A transfer cart of 8.8 t is lifted by shackles that pass through four openings in its thin side skirts. Each shackle leans on the upper edge of its opening, which needs backing.
- Skirt: 6 mm mild steel. Opening 196 wide, 150 high; its top edge is 45 mm below the deck plate's underside.
- A 25 mm lifting lug stands behind the middle of the opening, square to the skirt. Its outer edge can be cut to meet this part.
- Force: up to 43 kN at one shackle, if two slings carry the cart. The shackle is about 25 mm thick.
- Room behind the skirt: 90 mm, to the web of a beam.
- Indoors, oily. 240 a year.

If the whole 43 kN leaned on the bare skirt, the edge would see 43,000 / (25 x 6) = 287 MPa, above the yield of mild steel. A bar 20 mm thick behind it widens the edge to 26 mm and brings that down to 66 MPa. Flat bar in S235 is enough, and the only work is a saw cut. The bar is 45 mm high, so it fills the space from the opening to the deck plate and can be welded to skirt, deck and lug; it then has no free span to bend. At 260 mm it runs 32 mm past the opening at each end, onto whole skirt.

CAD program (FreeCAD, mm):

```python
"""Pocket lip."""

import FreeCAD as App
import Part
from FreeCAD import Vector

HEIGHT = 800
MAT_T = 15
DECK_T = 15
DECK_Z = HEIGHT - MAT_T - DECK_T  # underside of the deck plate
POCKET_Z = 650
POCKET_H = 150
POCKET_TOP = POCKET_Z + POCKET_H / 2
POCKET_LIP = (20, DECK_Z - POCKET_TOP, 260)


def make_pocket_lip():
    """Backs the pocket's top edge, on which the shackle leans."""
    width, height, length = POCKET_LIP
    return Part.makeBox(width, length, height, Vector(-width / 2, -length / 2, -height / 2))


result = make_pocket_lip()
Part.show(result)
```
